Two swinging blades of a slope mower hang from this carrier, which turns with the engine's crankshaft at 3,000 rpm. On the shaft's axis, the 25 mm crankshaft end stands 6 mm below the face of a hub, to which the carrier is held by two M10 bolts, 27 mm either side of the centre. A third M10 bolt, screwed into the shaft's end, presses a 28 mm washer against the carrier's underside round the bore, and so holds carrier and hub on the shaft. At right angles to the line through the two hub bolts, the blades pivot 105 mm from the centre on M12 shoulder bolts fitted from below, with nuts on top. Each blade pulls outwards with about 7 kN, 8 mm below the carrier's underside, and swings back when it hits a stone. A guard lies 23 mm above the carrier's top. Sand, wet grass and stones strike it constantly. One is needed per machine, 600 a year.

Because the blades pull below the holder, they bend it as well as stretch it. With 7.94 mm plate the lever is 8 + 4 = 12 mm, so 7 kN gives 84 N m. Beside the three holes at the middle, 44 mm of width remains: 180 MPa of bending and 20 MPa of tension. That is 56% of the yield of S355; S235 would leave a margin of only 1.2.

The plate is 260 mm long and tapers from about 90 mm at the middle to 50 mm at the ends. It is laser-cut flat.

Balance decides the finishing. At 3,000 rpm, a 0.4 kg blade that sits 0.1 mm off adds 4 N of turning force. So the 25 mm centre bore locates directly on the crankshaft, and it is finished in one jig with both 12.2 mm pivot holes. The 10.5 mm holes for the hub's bolts have play, since they only clamp.

The model, in FreeCAD:

```python
"""Blade holder. Its reamed bore centres it on the crankshaft's end."""

import FreeCAD as App
import Part
from FreeCAD import Vector

HOLDER_T = 7.94
SIDES = (-1, 1)
CRANKSHAFT_D = 25
BLADE_HUB_BOLT = 27
BLADE_W = 60
BLADE_PIVOT = 105
PIVOT_BOLT_HOLE = 12.2


def upright_edges(shape, x):
    """The holder's upright edges at x and -x."""
    return [
        e for e in shape.Edges
        if abs(e.CenterOfMass.z - HOLDER_T / 2) < 1e-3 and abs(abs(e.CenterOfMass.x) - x) < 1e-3
    ]


end, w = BLADE_PIVOT + BLADE_W / 2 - 5, BLADE_W / 2
corners = [(end, -w + 5), (end, w - 5), (0, 46), (-end, w - 5), (-end, -w + 5), (0, -46)]
outline = Part.makePolygon([Vector(x, y, 0) for x, y in corners + corners[:1]])
holder = Part.Face(outline).extrude(Vector(0, 0, HOLDER_T))
holder = holder.makeFillet(60, upright_edges(holder, 0))
holder = holder.makeFillet(20, upright_edges(holder, end))

holes = []
for points, d in (
    ([(0, 0)], CRANKSHAFT_D),
    ([(0, s * BLADE_HUB_BOLT) for s in SIDES], 10.5),
    ([(s * BLADE_PIVOT, 0) for s in SIDES], PIVOT_BOLT_HOLE),
):
    for x, y in points:
        holes.append(Part.makeCylinder(d / 2, HOLDER_T + 2, Vector(x, y, -1)))
holder = holder.cut(holes)

result = holder
Part.show(result)
```
